Main housing of a plug-in optical module. Datum: centre of the module's lower front edge, which is the cover's and lies 1 below this part; x across, y rearward, z up, mm.

- Cage, y 9–78: 18.35 wide, top z 10.45, or 8.8 behind y 71.1 except 1 each side.
- Host connector: behind y 65.9, below z 7.9.
- Two LC plugs: x ±3.125, z 6.2, bays 4.65–4.75 square, catch y 4.
- Optics: 2.9 barrels on the plugs' axes; their gasket, flanges and retainer, 10.8 wide, fill y 13.7–16.2 and press rearward at y 16.2, 10 N.
- Cover: joint z 4.2, or z 1 ahead of y 8.1; screws (0, 2.4), (±7.1, 47.8).
- Laser: x −3.125, 5.4 wide, y 21–28, top z 8.8, under a 0.8 pad.
- Board: y 30.8–73, z 4.2–5.2, 12.5 wide at its front, 14.8 from y 32.8, 13.2 behind y 64; notched 3.4 round for the bosses of the side screws.
- Chips, 4 square, top z 6.1, under 1.2 pads: (±3.125, 39.5), (−3.125, 55.5).
- Latch strips: x 7.7–9.1, z 4.3–8.6, to y 26.8, with rails to z 9.3; tails 1.5 high at z 6.2, to y 29.9. All slide up to 2.5 forward, and go in from below 6.7 ahead of their place.
- Latch heads and handle: beyond x ±7 and above z 11.5, ahead of y 8.7. Below z 8.8, heads and strips leave x 7–8.4, y 7.4–18.4 free for springs and lugs.
- Their springs push forward at x ±7.4, y 8.25, z 5.25, 5 N each.
- Cage tabs pull 45 N a side at y 27.1.

Heat sink above. 50,000 a year.

The plugs need a 0.1 mm size band, the chips need a metal path to the top, and the volume pays for a die. I choose zinc, die cast and nickel plated.

Bays, catches and the optics' rib are all in this piece, so no joint enters the fibre dimension. One slide forms the bays with 0.2 degrees of draft, 4.76 falling to 4.67 behind the flared mouth. About 8 µm of nickel on each wall brings that to 4.74 and 4.66, inside the band. Draft takes 0.087 of the 0.1 and leaves 0.013 for scatter, but zinc castings this small scatter by about 0.04, so the bays as drawn will not all keep to the band. The slide's draft must be halved, with 4.74 falling to 4.69, which leaves 0.056, and the slide trimmed to the first plated castings. The catches are rounded lips with square rear faces.

The other hollows open down toward the joint and need no further slide: side grooves for the latch, spring pockets behind solid lugs, the optics' seat and the board room. The roof is 0.85 thick. Pedestals reach down to 1.2 above each chip, with a 0.4 rim that keeps the pad in place.

The groove ends at about y 27.1 in a shoulder for the cage tab. A slot under it passes the latch's tail. Behind y 65.9 the shell is a hood with walls about 1 thick, open below for the connector.

The part in FreeCAD (millimetres):

```python
"""Shell."""

import math

import FreeCAD as App
import Part
from FreeCAD import Vector

LENGTH, HALF, HEIGHT = 78, 18.35 / 2, 13
BELLY, TOP, NOSE = 1.95, 10.45, 9
STEP, STEP_Z, WALL = LENGTH - 6.9, 8.8, 1
EAR_W, EAR_R, EAR_EDGE = 0.8, 0.8, 0.3
SHOULDER, LEAD = 27.1, 0.35  # where the cage's tabs bear, and the chamfer that a lifted tab rides over
SEAM = 4.2
SKIRT = 3.25
COVER_END = 65.6
ROOF = 9.6
ROOM_HALF = 7.75
HOOD = 7.9
INSIDE_R = 0.35
PARTING, DRAFT, CORE_DRAFT, BAY_DRAFT, EDGE, PLAY, END_PLAY = 8.7, 1, 2, 0.2, 0.25, 0.08, 0.3
NOSE_HALF, NOSE_TOP, PLATE = 6.9, 11.4, 1
PORT, AXIS, BAY, KEYWAY, LATCH_SLOT = 6.25 / 2, 6.2, 4.76, 3.7, 2.8  # plated, a bay is 4.65 to 4.75 square all along
LEDGE, RAMP, RAMP_R, CATCH, SILL = 9.3, (0.4, 2.85), 3, 4, 8.1
FOOT_LIP, TOP_LIP, LIP_R = (8.6, 9.22), (10.78, NOSE_TOP), 0.3
LIP_FRONT, LIP_OUT = 2.45, 6.2
BAY_FLOOR = AXIS - BAY / 2
FLARE, FLARE_TOP, FLARE_DEPTH = 5.75, 5.1, 1
BARREL = 2.9
EAR_WINDOW, LATCH_WINDOW, KEY_ROOF, BAY_END = 7.5, 10.4, 9.85, 12.9
BULKHEAD, RIB, SEAT_HALF = (BAY_END, 13.7), (16.2, 17), 5.5
LASER = (21, 28)
LASER_H = 5.2
SHELL_ROOM = [(5.7, RIB[1]), (5.7, 20), (6.4, 20.7), (6.4, 31.3), (ROOM_HALF, 32.65)]
ARM_W = 2.9
KEEL = (3.15, 6.4)
PIVOT = (1.9, 4.85)
CAM_AT = (0.8, 4.45)
CAM_R = 2.95
CHEEK = ((ARM_W + 0.06, SEAM), (ARM_W - 0.06, PLATE))
ENTRY = KEEL[1] + 0.3  # the latch goes in from below this far ahead of its place
STROKE = round(sum(PIVOT) - CAM_AT[1] + CAM_R - CHEEK[0][0], 1)
WEB, SKIN, RAIL_Z, HOLLOW = (7.7, 8.35), 8.45, (3.6, 9.3), 19.2
TAIL_H = 1.5
TAIL_END = SHOULDER + STROKE + 0.5
SPRING_D = 2
SPRING_AT = (7.4, 8.25, 5.25)
LUG = 7.5
BOARD_HALF = 7.4
BOARD_T = 1
CARD_HALF = 6.6
POSTS, CRUSH_SPAN = ((30.6, 34.6), (62.1, 65.3)), 5.2
DECK = SEAM + BOARD_T
REAR_WALL = COVER_END - WALL
CHIP, CHIP_H, LASER_PAD = 4, 0.9, (5, 6.5)
CHIP_PAD_T, LASER_PAD_T, SQUEEZED, PAD_R, PAD_RIM = 1.5, 1, 0.8, 0.5, 0.4  # a fitted pad keeps SQUEEZED of its thickness
DRIVER_AT, TX_RETIMER_AT, RX_RETIMER_AT = (-PORT, 39.5), (-PORT, 55.5), (PORT, 39.5)
CHIPS = [DRIVER_AT, TX_RETIMER_AT, RX_RETIMER_AT]
PILOT = 1.48
BOSS = 3.2
SUNK = 0.1
NOSE_SCREW, NOSE_SCREW_L = (0, 2.4), 3
SIDE_SCREWS, SIDE_SCREW_L = [(-7.1, 47.8), (7.1, 47.8)], 5.5
LEAN = math.tan(math.radians(DRAFT))


def mid(span):
    return sum(span) / 2


def about(centre, size):
    return centre - size / 2, centre + size / 2


def both(half):
    return -half, half


def rim(corners, inset, z):
    """The edges at z of a counterclockwise outline of corners (x, y, rounding), moved inwards by inset."""
    points = [Vector(x, y, z) for x, y, r in corners]
    bends = []
    for i, point in enumerate(points):
        r = corners[i][2]
        before = (point - points[i - 1]).normalize()
        after = (points[(i + 1) % len(points)] - point).normalize()
        a, b = Vector(0, 0, 1).cross(before), Vector(0, 0, 1).cross(after)
        mitre = (a + b) * (1 / (1 + a.dot(b)))
        if r:
            r = math.copysign(r, before.cross(after).z)  # negative in an inner corner
            centre = point + mitre * r
            bends.append([centre - way * ((r - inset) / way.Length) for way in (a, mitre, b)])
        else:
            bends.append([point + mitre * inset])
    edges = []
    for last, bend in zip(bends[-1:] + bends[:-1], bends):
        edges.append(Part.LineSegment(last[-1], bend[0]).toShape())
        if len(bend) == 3:
            edges.append(Part.Arc(*bend).toShape())
    return edges


def prism(corners, z, draft=0):
    """An outline of corners (x, y, rounding), drawn from z[0] to z[1] and narrowing that way."""
    base = rim(corners, 0, z[0])
    tip = rim(corners, abs(z[1] - z[0]) * math.tan(math.radians(draft)), z[1])
    faces = [Part.Face(Part.Wire(base)), Part.Face(Part.Wire(tip))]
    for low, high in zip(base, tip):
        a, b = low.valueAt(low.FirstParameter), high.valueAt(high.FirstParameter)
        c, d = low.valueAt(low.LastParameter), high.valueAt(high.LastParameter)
        if isinstance(low.Curve, Part.Circle):
            angle = math.degrees(low.LastParameter - low.FirstParameter)
            faces.append(Part.LineSegment(a, b).toShape().revolve(low.Curve.Center, low.Curve.Axis, angle))
        else:
            faces.append(Part.Face(Part.makePolygon([a, b, d, c, a])))
    return Part.Solid(Part.Shell(faces))


def wedge(x, y, z, draft):
    """A square-cornered block over the spans x and y, drawn from z[0] to z[1] and narrowing that way."""
    way = 1 if z[1] > z[0] else -1
    height = abs(z[1] - z[0])
    inset = height * math.tan(math.radians(draft))
    low, high = sorted((-way * y[0], -way * y[1]))
    part = Part.makeWedge(
        x[0], 0, low, low + inset, x[0] + inset,
        x[1], height, high, high - inset, x[1] - inset,
    )
    return part.rotated(Vector(0, 0, 0), Vector(1, 0, 0), way * 90).translated(Vector(0, 0, z[0]))


def block(x, y, z, draft=0, r=0, pair=False):
    """A rectangle over the spans x and y, drawn from z[0] to z[1] and narrowing that way; pair adds its mirror image."""
    parts = []
    for x0, x1 in (x, (-x[1], -x[0])) if pair else (x,):
        if r:
            parts.append(prism([(x0, y[0], r), (x1, y[0], r), (x1, y[1], r), (x0, y[1], r)], z, draft))
        else:
            parts.append(wedge((x0, x1), y, z, draft))
    return Part.makeCompound(parts) if pair else parts[0]


def lengthwise(part):
    """Turns a symmetric part so that its y points up and its z to the rear."""
    return part.rotated(Vector(0, 0, 0), Vector(0, 1, 1), 180)


def across(points, half):
    """The outline of these points (y, z), extruded to half on both sides."""
    outline = Part.makePolygon([Vector(-half, y, z) for y, z in points + points[:1]])
    return Part.Face(outline).extrude(Vector(2 * half, 0, 0))


def symmetric(corners):
    """The outline of these corners (x, y, rounding) and their mirror images."""
    return corners + [(-x, y, r) for x, y, r in reversed(corners)]


def flank(widest, low, high):
    """An outer wall of the shell, drafted both ways from the parting."""
    return [(widest - LEAN * abs(z - PARTING), z) for z in (low, PARTING, high)]


def edges_in(part, x, y, z):
    """The edges whose middle lies within these spans."""
    return [
        edge for edge in part.Edges
        if all(low < at < high for at, (low, high) in zip(edge.CenterOfMass, (x, y, z)))
    ]


def body_half(z):
    """The body from the parting up or down to z, rounded along its sides and at its rear."""
    half = block(both(HALF), (0, LENGTH), (PARTING, z), DRAFT)
    half = half.makeFillet(EAR_R, edges_in(half, both(1), about(LENGTH, 1), about(z, 1)))
    return half.makeFillet(EAR_EDGE, edges_in(half, both(HALF), (1, STEP), about(z, 1)))


def lips(gap, outer, y, z):
    """A bar across each of the nose's three ribs, rounded but for its square rear; gap is left open over each bay."""
    bars = []
    for x in (both(PORT - gap / 2), (PORT + gap / 2, outer), (-outer, -PORT - gap / 2)):
        bar = Part.makeBox(x[1] - x[0], y[1] - y[0], z[1] - z[0], Vector(x[0], y[0], z[0]))
        bars.append(bar.makeFillet(LIP_R, [edge for edge in bar.Edges if edge.CenterOfMass.y < y[1] - 0.01]))
    return bars


def frame(x, y, z):
    """A rectangle over the spans x and z, upright at y."""
    return Part.makePolygon([
        Vector(x[0], y, z[0]),
        Vector(x[1], y, z[0]),
        Vector(x[1], y, z[1]),
        Vector(x[0], y, z[1]),
        Vector(x[0], y, z[0]),
    ])


def bay_core(x):
    """The room of an LC plug: square and keyway, flared mouth, and the channel that leads its ears under the catches."""
    mouth = symmetric([
        (BAY / 2, BAY_FLOOR, 0.2),
        (BAY / 2, AXIS + BAY / 2, 0.2),
        (KEYWAY / 2, AXIS + BAY / 2, LIP_R),
        (KEYWAY / 2, LEDGE, LIP_R),
        (BAY / 2, LEDGE, 0),
        (BAY / 2, KEY_ROOF, 0),
    ])
    core = lengthwise(prism(mouth, (RAMP[0], BAY_END), BAY_DRAFT)).translated(Vector(x, 0, 0))
    wider = 2 * RAMP[0] * math.tan(math.radians(BAY_DRAFT))
    front = Part.makeLoft([
        frame(about(x, BAY), RAMP[0], about(AXIS + 1, BAY + 1)),
        frame(about(x, BAY + wider), 0, about(AXIS + 1, BAY + 1 + wider)),
    ], True, True)
    outer, inner = (BAY_FLOOR - 0.08, FLARE_TOP), (BAY_FLOOR + 0.08, FLARE_TOP)
    flare = Part.makeLoft([
        frame(about(x, FLARE), 0, outer),
        frame(about(x, BAY - 0.1), FLARE_DEPTH, inner),
    ], True, True)
    return core.fuse(front).fuse(flare)


def laser_seat(part, wall, side):
    """The rim of the thermal pad above (side 1) or below (-1) the laser, which floats between the two."""
    seat = AXIS + side * (LASER_H / 2 + SQUEEZED * LASER_PAD_T)
    rim_z = seat - side * PAD_RIM
    part = part.fuse(block(about(-PORT, LASER_PAD[0] + 1.8), about(mid(LASER), LASER_PAD[1] + 1.5), (wall, rim_z), CORE_DRAFT, 1))
    return part.cut(block(about(-PORT, LASER_PAD[0] + 0.2), about(mid(LASER), LASER_PAD[1] + 0.2), (rim_z, seat), CORE_DRAFT, PAD_R))


def shoulder_leads():
    """The chamfers of the latch shoulders, so that a lifted cage tab rides over them."""
    corner = [(HALF - LEAD, SHOULDER), (HALF + LEAD, SHOULDER), (HALF + LEAD, SHOULDER + 4 * LEAD)]
    leads = []
    for side in (1, -1):
        outline = Part.makePolygon([Vector(side * x, y, SEAM) for x, y in corner + corner[:1]])
        leads.append(Part.Face(outline).extrude(Vector(0, 0, PARTING - SEAM)))
    return Part.makeCompound(leads)


# Body, with two rounded ears beside the rear step
shell = body_half(TOP).fuse(body_half(SKIRT))
shell = shell.cut(across(
    [(0, 0), (COVER_END + END_PLAY, 0), (COVER_END + END_PLAY, SEAM), (NOSE, SEAM), (NOSE, HEIGHT), (0, HEIGHT)],
    HALF + 1,
))
wider = LEAN * (HEIGHT - STEP_Z)
shell = shell.cut(block(both(HALF - EAR_W + wider), (STEP - wider, LENGTH + 2 + wider), (HEIGHT, STEP_Z), DRAFT, 0.5 + wider))
for z, r in ((STEP_Z, INSIDE_R), (TOP, EAR_EDGE)):
    shell = shell.makeFillet(r, edges_in(shell, both(HALF - EAR_W / 2), (STEP + 1, LENGTH - 1), about(z, 0.02)))
shell = shell.cut(block(both(HALF - WALL), (COVER_END, LENGTH + 2), (SKIRT - 0.1, HOOD), CORE_DRAFT, 0.5))  # room of the host's connector
shell = shell.makeFillet(INSIDE_R, edges_in(shell, both(HALF), (0, LENGTH - 1), about(HOOD, 0.02)))

# Nose, with a hollow ramp on each of its three ribs
front = symmetric([(x, z, r) for (x, z), r in zip(flank(NOSE_HALF, PLATE, NOSE_TOP), (EDGE, 0, 0.5))])
shell = shell.fuse(lengthwise(prism(front, (0, NOSE))))
side = -NOSE_HALF - 1
foot, top = Vector(side, RAMP[0], LEDGE), Vector(side, RAMP[1], NOSE_TOP)
chord = top - foot
sagitta = RAMP_R - math.sqrt(RAMP_R ** 2 - (chord.Length / 2) ** 2)
hollow = (foot + top) * 0.5 + chord.cross(Vector(1, 0, 0)).normalize() * sagitta
ramp = Part.makePolygon([
    top,
    Vector(side, RAMP[1], HEIGHT),
    Vector(side, 0, HEIGHT),
    Vector(side, 0, mid(FOOT_LIP)),
    Vector(side, RAMP[0], mid(FOOT_LIP)),
    foot,
])
ramp = Part.Wire(ramp.Edges + [Part.Arc(foot, hollow, top).toShape()])
shell = shell.cut(Part.Face(ramp).extrude(Vector(-2 * side, 0, 0)))
shell = shell.cut(across(
    [(NOSE, TOP), (NOSE + 1, TOP), (NOSE + 1, NOSE_TOP), (NOSE + TOP - NOSE_TOP, NOSE_TOP)],
    NOSE_HALF + 1,
))
shell = shell.cut(across(
    [
        (SILL, SEAM),
        (SILL + LEAN * (PLATE - SEAM), PLATE + INSIDE_R),
        (SILL - PLATE - INSIDE_R, 0),
        (NOSE + 1, 0),
        (NOSE + 1, SEAM),
    ],
    NOSE_HALF + 1,
))

# LC bays, open above for the ears and the rising beam of the plugs' latches; a lip at each ramp's foot, and one at its top that is the catch
for x in both(PORT):
    shell = shell.cut(bay_core(x))
for width, y in ((BAY, (0, EAR_WINDOW)), (KEYWAY, (EAR_WINDOW, LATCH_WINDOW))):
    shell = shell.cut(block(about(PORT, width), y, (KEY_ROOF - 0.1, HEIGHT), pair=True))
shell = shell.fuse(lips(KEYWAY + 0.05, NOSE_HALF - 0.05, (0, RAMP[0]), FOOT_LIP))
shell = shell.fuse(lips(LATCH_SLOT, LIP_OUT, (LIP_FRONT, CATCH), TOP_LIP))

# Two cored pockets under the bays
shell = shell.cut(block((BOSS / 2, NOSE_HALF - 1.1), (WALL, SILL - WALL), (PLATE, BAY_FLOOR - WALL), CORE_DRAFT, 0.5, True))

# Slider grooves with a lip over the rail, the upper latch shoulders, and spring pockets behind their lugs
groove = WEB[0] - 2 * PLAY
shell = shell.cut(block((groove, HALF + 1), (NOSE - 0.1, SHOULDER + PLAY), (SEAM, PARTING), DRAFT, pair=True))
shell = shell.cut(block((groove, HALF + 1), (SHOULDER - 1, TAIL_END + END_PLAY), (SEAM, AXIS + TAIL_H / 2 + PLAY), DRAFT, pair=True))
shell = shell.cut(shoulder_leads())
shell = shell.cut(block((WEB[0] - PLAY, WEB[1] + PLAY), (HOLLOW - ENTRY - 0.1, SHOULDER), (PARTING, RAIL_Z[1] + PLAY), DRAFT, pair=True))
x, y, z = SPRING_AT
shell = shell.fuse(block((NOSE_HALF - 0.5, SKIN - PLAY), (LUG, y + 0.1), (PARTING, SEAM), DRAFT, pair=True))
shell = shell.cut(block((x - SPRING_D / 2 - PLAY, HALF), (y, HOLLOW + END_PLAY), (SEAM, z + SPRING_D / 2 + PLAY), DRAFT, pair=True))

# Seat of the optics, funnelled for gasket and retainer and square at the rib, and the room for optics and board
shell = shell.cut(across(
    [
        (BULKHEAD[1] - 0.3, SEAM),
        (RIB[0] + 0.2, SEAM),
        (RIB[0], SEAM + 0.6),
        (RIB[0], PARTING),
        (BULKHEAD[1] + 0.03, PARTING),
        (BULKHEAD[1] - 0.03, SEAM + 0.6),
    ],
    SEAT_HALF,
))
barrel = BARREL + 2 * PLAY
y = BULKHEAD[0] - 0.1
for x in both(PORT):
    left, right = about(x, barrel)
    slot = Part.makePolygon([
        Vector(left, y, AXIS),
        Vector(left, y, AXIS - 4),
        Vector(right, y, AXIS - 4),
        Vector(right, y, AXIS),
    ])
    arch = Part.Arc(Vector(right, y, AXIS), Vector(x, y, AXIS + barrel / 2), Vector(left, y, AXIS))
    slot = Part.Wire(slot.Edges + [arch.toShape()])
    shell = shell.cut(Part.Face(slot).extrude(Vector(0, RIB[1] + 0.5 - BULKHEAD[0], 0)))
room = symmetric([(x, y, 0.6) for x, y in (*SHELL_ROOM, (ROOM_HALF, REAR_WALL))])
shell = shell.cut(prism(room, (SEAM, ROOF), CORE_DRAFT))
shell = shell.cut(block(both(CARD_HALF + 0.25), (REAR_WALL - 1, COVER_END + 1), (SEAM, DECK + 0.25)))

# Posts over the board, with crush ribs that clamp it beside the screws; pedestals with a rim for each thermal pad, screw bosses
screw_y = SIDE_SCREWS[0][1]
for post in (*POSTS, about(screw_y, CRUSH_SPAN + 1.6)):
    shell = shell.fuse(block((BOARD_HALF - 0.7, HALF - 0.4), post, (ROOF, DECK + 0.15), CORE_DRAFT, 0.5, True))
for y in about(screw_y, CRUSH_SPAN):
    shell = shell.fuse(block(about(BOARD_HALF - 0.25, 0.4), about(y, 0.5), (DECK + 0.15, DECK - 0.04), 30, pair=True))
seat, pedestal = DECK + CHIP_H + SQUEEZED * CHIP_PAD_T, CHIP + 1.7
shell = shell.fuse(block(both(PORT + pedestal / 2), about(DRIVER_AT[1], pedestal), (ROOF, seat - PAD_RIM), CORE_DRAFT, 1))
shell = shell.fuse(block(about(-PORT, pedestal), about(TX_RETIMER_AT[1], pedestal), (ROOF, seat - PAD_RIM), CORE_DRAFT, 1))
for x, y in CHIPS:
    shell = shell.cut(block(about(x, CHIP + 0.2), about(y, CHIP + 0.2), (seat - PAD_RIM, seat), CORE_DRAFT, PAD_R))
boss_root = BOSS / 2 + (ROOF - SEAM) * math.tan(math.radians(CORE_DRAFT))
x, y = SIDE_SCREWS[1]
boss = Part.makeCone(BOSS / 2, boss_root, ROOF - SEAM, Vector(x, y, SEAM))
shell = shell.fuse(boss).fuse(boss.mirror(Vector(0, 0, 0), Vector(1, 0, 0)))
shell = shell.makeFillet(INSIDE_R, edges_in(shell, both(HALF), (RIB[1] - 0.1, LENGTH), about(ROOF, 0.02)))
shell = laser_seat(shell, ROOF, 1)
for places, mouth, tip in ((SIDE_SCREWS, SEAM, BELLY + SUNK + SIDE_SCREW_L), ([NOSE_SCREW], PLATE, NOSE_SCREW_L)):
    depth = tip + 0.55 - mouth
    for x, y in places:
        shell = shell.cut(Part.makeCone(PILOT / 2, PILOT / 2 - depth * math.tan(math.radians(0.6)), depth, Vector(x, y, mouth)))

result = shell.removeSplitter()
Part.show(result)
```
